One pole of a 690 V disconnector needs a part that carries 100 A from the fuse's upper cap to the wire terminal; we use 100,000 a year. Positions are (ahead of rail seat, above body's bottom), in mm.

- Cap: 22.2 diameter, 16 long, centre (25.7, 75.2), top leaning forward 10 degrees. It swings in from the front about a pivot at (38.5, 44), with 145 N at most, and out the same way. It runs warm.
- A separate wire spring presses each side inward with 35 N, about level with the cap's axis.
- Housing: side walls 30.2 apart; a supporting rib 16.4 behind the cap's axis. Each wall has two pegs, 3.3 long, with 8.7 between them along the fuse, centred 3 above the cap's centre. The lower peg's back is 7.3 behind the axis.
- Terminal: an upright 2.2 slot, centred 15.7 ahead, leads up into a steel cage 12 wide inside, from 98 to 110 high. Its screw, 104 high, presses from the front with 3 kN, through a steel pad 1 thick and 8.8 wide. The 50 mm2 wire stands upright behind.

Carrying 100 A in little space calls for copper. I stamp and bend the clip from 2 mm half-hard sheet and silver it, since bare copper oxidises at the contacts.

Two flat jaws, 8.5 wide to fit between the pegs, are formed 22.0 apart, so a cap spreads each by about 0.1. Their ends flare 35 degrees to a 26 mm mouth that leads the cap in.

Warm copper relaxes, so the wire spring must supply most of the grip. A 1.6 slit divides the base and runs on into the tail, which lets each jaw follow the spring. Beside it remain 14.4 x 2 = 28.8 mm2, or 3.5 A/mm2.

The base rests on the rib when the cap comes in. When it leaves, a lug on each jaw catches behind the lower peg.

The tail narrows from 16 to 11.6 to enter the cage. There it runs at 100 / 23.2 = 4.3 A/mm2, over only 12.3 mm. An embossed rib, 0.8 high, lies across the wire and bites into it.

The model, in build123d:

```python
"""Upper fuse clip.

The origin is the middle of the base's inner face, 12.1 ahead of the rail seat and 80.6 above the body's bottom.
z points from the base to the cap, y up along the leaning fuse and x across the pole.
"""

from math import cos, radians, sin
from build123d import *

HALF = 17.5
HEIGHT = 112
FRONT = 43
PIVOT = (38.5, 44)
LOWER_X = -3
TERMINALS = {"upper": (0, 104, 1), "lower": (LOWER_X, 8, -1)}
CAGE_L = 12
SHUT = 10
CLIP_T, CLIP_R, CLIP_W, JAW_X, JAW_L, JAW_LEAN, FLARE, FLARE_L = 2, 2, 8.5, 12.15, 18.4, 0.5, 35, 3.2
LUG_FOOT = 4
LUG_TOP = 7
LUG_W = 2
CLIP_BASES = {"upper": (-32.4, 31.5, 0), "lower": (-2.9, -17.5, 180)}  # from the pivot: forward square to the fuse, up along the fuse; then the turn of the jaws
TAIL_W, TONGUE_W, TONGUE_L, TAIL_FRONT, GRIP_RIB = 16, 11.6, 12.3, 16.7, (6.5, 2.5, 0.8)  # for 100 A up to the wire
TAIL_BEND, TAIL_KNEE, TAIL_SKEW = 7, {"upper": 9.7, "lower": 12.2}, (3.2, 10.5)
SLIT_W, SLIT_END = 1.6, 5.5  # the slit ends this far past the tail's first bend
ACROSS = Vector(1, 0, 0)
CUT = Mode.SUBTRACT
KEEP = Mode.INTERSECT


def polar(radius, angle, centre=PIVOT):
    return centre[0] + radius * cos(radians(angle)), centre[1] + radius * sin(radians(angle))


def pair(start, end, middle=0):
    return [(middle + start, middle + end), (middle - start, middle - end)]


def mirrored(points):
    return points + [(-x, y) for x, y in reversed(points) if x]


def field(x0, x1, y0, y1, mode=Mode.ADD):
    """A rectangle by its edges."""
    with Locations(((x0 + x1) / 2, (y0 + y1) / 2)):
        Rectangle(abs(x1 - x0), abs(y1 - y0), mode=mode)


def shape(points, mode=Mode.ADD):
    """A polygon through the points, whichever way round they run."""
    area = sum(a[0] * b[1] - a[1] * b[0] for a, b in zip(points, points[1:] + points[:1]))
    Polygon(*(points if area > 0 else points[::-1]), align=None, mode=mode)


def band(corners, thickness, radius):
    """The section of a bent strip, from the corners of its middle line."""
    with BuildLine() as middle:
        FilletPolyline(*corners, radius=radius + thickness / 2)
    trace(middle.line, thickness)


CLIP_SEATS = {which: (polar(u, 90 - SHUT, polar(v, -SHUT)), turn - SHUT) for which, (v, u, turn) in CLIP_BASES.items()}


def jaw_path():
    root = (JAW_X, -CLIP_T / 2)
    throat = polar(JAW_L, 90 + JAW_LEAN, root)
    return mirrored([polar(FLARE_L, 90 - FLARE, throat), throat, root])


def clip_place(which):
    (d, z), angle = CLIP_SEATS[which]
    return Pos(0, -d, z) * Rot(90 - angle, 0, 0)


def terminal_place(which, d):
    """On the screw's axis, d ahead of the rail seat: z points to the front and y to the wire entry."""
    x, z, way = TERMINALS[which]
    return Pos(x, -d, z) * Rot(90, 0, 90 - 90 * way)


def tail_path(which):
    """Corners (y, z) of the tail, from the middle of the clip's base to the end of the cage."""
    place = clip_place(which).inverse() * terminal_place(which, TAIL_FRONT - CLIP_T / 2)
    knee, end = [tuple((place * Pos(0, y, 0)).position)[1:] for y in (-TAIL_KNEE[which], CAGE_L / 2)]
    return [(0, -CLIP_T / 2), (TAIL_BEND, -CLIP_T / 2), knee, end]


def clip_tail(which):
    home, x = clip_place(which).inverse(), TERMINALS[which][0]
    near, far = (TAIL_FRONT - CLIP_T / 2 + run for run in TAIL_SKEW)
    middle = [(x, 0), (x, -near), (0, -far), (0, -FRONT)]
    with BuildPart() as tail:
        with BuildSketch(Plane.YZ):
            band(tail_path(which), CLIP_T, CLIP_R)
        extrude(amount=HALF, both=True)
        with BuildSketch(home):  # from above: this tail runs straight, as the upper terminal lies in the pole's middle
            shape([(a + side * TAIL_W / 2, b) for side in (1, -1) for a, b in middle[::side]])
        extrude(amount=HEIGHT, mode=KEEP)
        with BuildSketch(home * terminal_place(which, TAIL_FRONT)):  # shoulders of the tongue that lies in the cage
            for span in pair(TONGUE_W / 2, HALF):
                field(*span, CAGE_L / 2 - TONGUE_L, CAGE_L)
        extrude(amount=2 * CLIP_T, both=True, mode=CUT)
    return tail.part


which = "upper"

bend, knee = (Vector(0, *corner) for corner in tail_path(which)[1:3])
way = (knee - bend).normalized()
with BuildPart() as clip:
    with BuildSketch(Plane.XZ):
        band(jaw_path(), CLIP_T, CLIP_R)
    extrude(amount=CLIP_W, both=True)
    with BuildSketch(Plane.YZ):
        field(-CLIP_W / 2, CLIP_W / 2, -3, 30)
        field(-CLIP_W / 2 - LUG_W, 0, LUG_FOOT, LUG_TOP)
    extrude(amount=HALF, both=True, mode=KEEP)
    add(clip_tail(which))
    with BuildSketch(Plane(bend + way * SLIT_END, x_dir=way, z_dir=ACROSS.cross(way))):  # slit that lets each jaw follow the spring
        SlotOverall(2 * TAIL_W, SLIT_W, align=(Align.MAX, Align.CENTER))
    extrude(amount=TAIL_W, both=True, mode=CUT)
    length, width, height = GRIP_RIB
    for d, mode in ((TAIL_FRONT - CLIP_T, Mode.ADD), (TAIL_FRONT, CUT)):  # embossed rib that bites the wire
        with BuildSketch(clip_place(which).inverse() * terminal_place(which, d)):
            Rectangle(length + 2 * height, width + 2 * height)
        extrude(amount=-height, taper=45, mode=mode)

result = clip.part
```
